A disk drive's head needs a spring that presses it toward the platter and a tip by which it can be lifted off.

- Datum: swage hole of the mount plate, x outward. The plate is 0.15 mm thick and ends at x 5.3; the beam is welded to it from x 2.6.
- Two piezo chips, 1.3 x 1 mm, at x 4.1, y ±0.9, are glued to the beam and swing it sideways. They lie in notches of the plate, 1.5 mm long, which leave it a spine 0.6 mm wide.
- The platter's face is 0.55 mm from the plate's.
- The slider is 0.3 mm thick on a 0.05 mm gimbal, centred at x 11.1. It must pitch and roll freely under 25 ±5 mN.
- A plastic ramp lies at x 12.6 to 14.1. Its nose stands 0.24 mm above the platter; higher up it lifts the tip.
- Stiff sideways, light, no burrs or particles.
- 10,000,000 a year.

The beam must be soft at one place and stiff everywhere else. It is stamped and formed from 0.05 mm spring stainless 301, then electropolished, because the tip slides on the ramp.

A window at x 5.9 leaves two narrow legs as the hinge. Beyond it, edges folded up by 75° make a channel. In place, with the slider nanometres off the platter, the hinge sits bent by 1.0°; the model has 0.65°, which leaves the slider 0.03 mm clear. The hinge is formed 4.8° further than it sits. Over 5.2 mm that is 0.44 mm of travel, and at an estimated 62 N/m about 27 mN. The legs then see roughly 280 MPa, far below the strip's yield.

A dimple 0.06 mm high at x 11.1 is the point on which the slider rocks. Notches 0.9 mm long at x 4.1 leave 0.2 mm under each end of a chip.

The tip is joggled 0.12 mm away from the platter, so it clears the ramp's nose by about 0.25 mm. Its edges are folded into a trough, which gives the ramp a round surface.

The model, in OpenSCAD:

```openscad
/* Load beam. A stiff channel on a spring hinge; it presses the slider through its dimple, and ends in the lift tab.

The origin is on the swage hole's axis, in the plate's face; z points at the platter, so the edges are folded toward -z. */

$fn = 96;
eps = 0.01;

SIDES = [-1, 1];
PIEZO_X = 4.1;
SPINE_W = 0.6;
BEAM_NOTCH = 0.9;
BEAM_T = 0.05;
BEAM_ROOT = 2.6;
HINGE_X = 5.9;
BEAM_ANGLE = 0.65;
JOGGLE_X = [11.9, 12.3];
TAB_RISE = 0.12;  // the lift tab stands clear of the ramp's nose
FOLD_R = 0.2;
// each folded edge: its two ends, rise, angle, leg
BEAM_RAIL = [[6.5, 1.5], [11.7, 0.35], 0, 75, 0.06];
TROUGH = [[12.4, 0.1], [13.6, 0.1], TAB_RISE, 40, 0.06];
BEAM = [[BEAM_ROOT, 1.9], BEAM_RAIL[0], BEAM_RAIL[1], [JOGGLE_X[0], 0.35], TROUGH[0], TROUGH[1]];  // one side
HINGE_WINDOW = [0.9, 1.9];
BEAM_HOLES = [[8.3, 0.7], [9.8, 0.5]];  // x, diameter
SLIDER_X = 11.1;
DIMPLE_D = 0.05;
DIMPLE_H = 0.06;  // the slider pitches and rolls on it

function reversed(points) = [for (i = [len(points) - 1 : -1 : 0]) points[i]];

// The corners of an outline that is symmetric about x, from those of one side.
function mirrored(side) = concat([for (p = side) [p[0], -p[1]]], reversed(side));

module rounded_rect(size, r) {
    offset(r = r) offset(delta = -r) square(size, center = true);
}

// A bend and its leg. The sheet comes along x, between y = -t and 0, and turns toward +y; z runs along the bend.
module flange(width, t, radius, length, angle = 90) {
    steps = 24;
    // a point at depth d in the sheet, after a turn of a and a straight run
    function at(d, a, run = 0) = [
        (radius + d) * sin(a) + run * cos(a),
        radius * (1 - cos(a)) - d * cos(a) + run * sin(a)
    ];
    linear_extrude(width, center = true)
        polygon(concat(
            [[-eps, 0], [-eps, -t]],
            [for (i = [0 : steps]) at(t, angle * i / steps)],
            [at(t, angle, length), at(0, angle, length)],
            [for (i = [steps : -1 : 0]) at(0, angle * i / steps)]
        ));
}

// The beam's outline with its openings.
module beam_flat() {
    difference() {
        polygon(mirrored(BEAM));
        // cut in from both sides to a spine, which the piezo chips bend sideways
        for (side = SIDES)
            translate([PIEZO_X, side * (SPINE_W + 3) / 2])
                rounded_rect([BEAM_NOTCH, 3], 0.1);
        translate([HINGE_X, 0]) rounded_rect(HINGE_WINDOW, 0.1);
        for (hole = BEAM_HOLES)
            translate([hole[0], 0]) circle(d = hole[1]);
    }
}

// The flange along each folded edge, in its place.
module beam_folds() {
    for (edge = [BEAM_RAIL, TROUGH], side = SIDES) {
        run = edge[1] - edge[0];
        middle = (edge[0] + edge[1]) / 2;
        heading = 90 + atan2(run[1], run[0]);
        translate([middle[0], side * middle[1], -edge[2]])
            rotate([-90, 0, side * heading])
                flange(norm(run), BEAM_T, FOLD_R, edge[4], edge[3]);
    }
}

// Foil of the child's outline, whose underside follows the points [x, z].
module stepped(side, t) {
    section = concat(side, [for (p = reversed(side)) [p[0], p[1] + t]]);
    intersection() {
        rotate([90, 0, 0]) linear_extrude(4, center = true) polygon(section);
        linear_extrude(2, center = true) children();
    }
}

// The cone's flank runs on below z by eps.
module dimple(z) {
    translate([SLIDER_X, 0, z - eps])
        cylinder(h = DIMPLE_H + eps, r1 = DIMPLE_D / 2 + DIMPLE_H + eps, r2 = DIMPLE_D / 2);
}

module straight() {
    difference() {
        union() {
            stepped([[0, 0], [JOGGLE_X[0], 0], [JOGGLE_X[1], -TAB_RISE], [15, -TAB_RISE]], BEAM_T)
                beam_flat();
            beam_folds();
            dimple(BEAM_T);
        }
        dimple(0);
    }
}

module ahead() {
    translate([HINGE_X, -5, -5]) cube(10);
}

// the beam is bent at the hinge
union() {
    difference() {
        straight();
        ahead();
    }
    translate([HINGE_X, 0, 0])
        rotate([0, -BEAM_ANGLE, 0])
            translate([-HINGE_X, 0, 0])
                intersection() {
                    straight();
                    ahead();
                }
}
```
